Each of the two handles on a hand seamer pushes its jaw through one of these pins. One design must serve both places, so the need is 40,000 a year for 20,000 tools.

The pin crosses a handle wall (2 mm), the jaw's tail (11 mm) and a second wall, 15.4 mm over the walls. The tail's hole is 6.5 mm round. The walls' holes are 6.5 mm with a flat 2.8 mm from the centre, and the pin must not turn in them. The load is 4.0 kN, shared by both walls.

- Upper pin: under its head also go a 1.5 mm latch and a wave washer set to 0.65 mm. Its nut adjusts their drag, so it must not bottom.
- Lower pin: its head sits on the wall, with a 1.6 mm washer on the far side. The latch's end rests on this head, 4.65 mm from the pin's axis with 0.15 mm clearance, its underside 2.45 mm above the wall. That side is at right angles to the hole's flat.

Each pin takes an M5 washer, 1 mm thick, and a nylon-insert nut up to 6.2 mm high.

One length has to suit two stacks: 15.4 + 1.5 + 0.65 = 17.55 mm on the upper pin and 15.4 + 1.6 = 17.0 mm on the lower. A shank of 17.3 mm does both. The upper nut stops 0.25 mm short of the shoulder and can set the drag; the lower one tightens on it and leaves 0.3 mm of play.

The pin is cold-headed from 23MnB4, thread-rolled, hardened and nickel-plated.

- **Shank:** 6.35 mm, with a flat 0.45 mm deep that keys it in the walls. The flat stays outside the M5 thread. Double shear gives 4,000 / (2 × 30.7) ≈ 65 MPa.
- **Head:** a 9 mm hexagon, so a side lies 4.5 mm from the axis and leaves the latch its 0.15 mm. The shank's flat lies under a corner, which puts a side square to the latch. At 3.8 mm high it overlaps the latch by about 1.3 mm.
- **Thread:** 9 mm, for up to 7.2 mm of washer and nut.

The part in OpenSCAD (millimetres):

```openscad
// Link bolt.

$fn = 96;

LINK_HOLE = 6.5;
SHANK = LINK_HOLE - 0.15;
FLATS = 9;
HEAD = 3.8;
THREAD = 5;
TAIL = 9;
KEY = 0.45;
LEAD_IN = 0.15; // on the shoulder's edge
FILLET = 0.2; // under the head
RIB_LENGTH = 2.4; // six on each head, at this share of its flats
RIB_WIDTH = 0.7;
RIB_HEIGHT = 0.25;
RIB_AT = 0.32;
WAVE_GAP = 0.65; // under the latch, the DIN 137 wave washer is drawn down to this height for its drag
RESERVE = 0.25; // the latch's nut alone stays so far short of its shoulder, so that the drag can be set
NECK_WIDTH = 11;
SHEET = 2;
CHANNEL = NECK_WIDTH + 0.4;
WALL = CHANNEL / 2 + SHEET;
LATCH_T = 1.5;
LATCH_TOP = WALL + WAVE_GAP + LATCH_T;
PLAIN = WALL + LATCH_TOP - RESERVE; // on the lower link a washer takes up the latch's room
eps = 0.01;

module hexagon(flats, height) {
    intersection() {
        rotate(90)
            cylinder(h = height, d = flats / cos(30), $fn = 6);
        cylinder(h = height, r1 = flats / 2 - 0.1 + height / tan(30), r2 = flats / 2 - 0.1);
    }
}

module shaft(shank, thread, plain, end) {
    rotate_extrude()
        polygon(concat(
            [
                [0, 1],
                [0, end],
                [thread - 0.6, end],
                [thread, end + 0.6],
                [thread, -plain],
                [shank - LEAD_IN, -plain],
                [shank, LEAD_IN - plain]
            ],
            [for (a = [180:-7.5:90]) [shank + FILLET + FILLET * cos(a), -FILLET + FILLET * sin(a)]],
            [[shank + FILLET, 1]]
        ));
}

module ribs() {
    for (i = [0:5])
        rotate(i * 60)
            translate([RIB_AT * FLATS - RIB_LENGTH / 2, -RIB_WIDTH / 2, HEAD - eps])
                cube([RIB_LENGTH, RIB_WIDTH, RIB_HEIGHT + eps]);
}

module link_bolt() {
    shank = SHANK / 2;

    difference() {
        shaft(shank, THREAD / 2, PLAIN, -PLAIN - TAIL);
        translate([-2 * shank, shank - KEY, -2 * PLAIN])
            cube([4 * shank, shank, 4 * PLAIN]);
    }
    hexagon(FLATS, HEAD);
    ribs();
}

link_bolt();
```
